The lower leg of an exoskeleton needs a link whose length a therapist can set by up to 65 mm with a screwdriver. It fits between two joint lugs 216 mm apart when shortest. A 22.2 mm tube slides in from above; a 4 × 4 × 22 mm key, its middle 17 mm below the link's upper end, must stay in the link and run in that tube's keyway. A second 22.2 mm tube, fixed, comes from below. A 10 mm bar passes through link and lower tube 144 mm from the upper end, its axis turned 27° from the plane of the key, clockwise seen from above. A calf cuff with a 25.7 mm bore slides along the outside. In a spasm the cuff twists the link with 30 N m. Five are made a year, and the wearer carries the weight.

The cuff's bore and the inner tubes leave room for a stock size: 25.4 mm drawn 6061 tube with a 1.5 mm wall, bore 22.4 mm. It is sawn to 214 mm, which leaves 1 mm at each lug.

Each end has a slit 2 mm wide and 24 mm long, so that a band clamp can close it on the tube inside. Taking up 0.2 mm of play shortens the circumference by 0.6 mm, well within the slit.

The key sits in a window through the wall, opposite the upper slit, and the clamp's band keeps it from coming out. A seat in the wall avoids a long slot, which would open the thin tube to twist. At 30 N m the key's flank carries 30,000 / 11.95 = 2,510 N over 18 × 1.5 mm, or 93 MPa. The bar's hole goes straight through both walls, for a press fit.

The model, in CadQuery:

```python
"""Shank tube. z = 0 is its upper end, and z runs down; the slits face +x."""

import cadquery as cq

ANKLE_Z = 110
SHANK = 390
KNEE_Z = ANKLE_Z + SHANK
UPPER_REACH, LOWER_REACH = 86, 88
OUTER_D = 25.4
OUTER_WALL = 1.5
END_GAP = 1
SHANK_TUBE = SHANK - UPPER_REACH - LOWER_REACH - 2 * END_GAP
SLIT = (2, 24)
SLIT_TURN = 45  # the links' slits face forward and inward
GUIDE_W = 4
GUIDE_L = 22
GUIDE_AT, GUIDE_TURN = 17, 180  # from the outer tube's end, and round from its slit
GUIDE_SEAT_W = GUIDE_W - 0.03
KEY_D = 10
KEY_Z = -3
SHANK_CUFF_Z = 270
SHANK_CUFF_TURN = 18


def wall_slot(z, length, width, turn=0):
    """A slot along one wall of an outer tube."""
    slot = cq.Workplane("YZ").center(0, z).slot2D(length, width, 90).extrude(OUTER_D)
    return slot.rotate((0, 0, 0), (0, 0, 1), turn)


def clamp_slit(z, size=SLIT):
    """Opens at the tube's end at z."""
    return wall_slot(z, 2 * size[1], size[0])


SHANK_TOP = KNEE_Z - LOWER_REACH - END_GAP
length = SHANK_TUBE
key_hole = (
    cq.Workplane("YZ")
    .center(0, SHANK_TOP - SHANK_CUFF_Z - KEY_Z)
    .circle(KEY_D / 2)
    .extrude(OUTER_D, both=True)
    .rotate((0, 0, 0), (0, 0, 1), SLIT_TURN - SHANK_CUFF_TURN)
)

result = (
    cq.Workplane("XY")
    .circle(OUTER_D / 2)
    .circle(OUTER_D / 2 - OUTER_WALL)
    .extrude(length)
    .cut(clamp_slit(0))
    .cut(clamp_slit(length))
    .cut(wall_slot(GUIDE_AT, GUIDE_L, GUIDE_SEAT_W, GUIDE_TURN))
    .cut(key_hole)
)
```
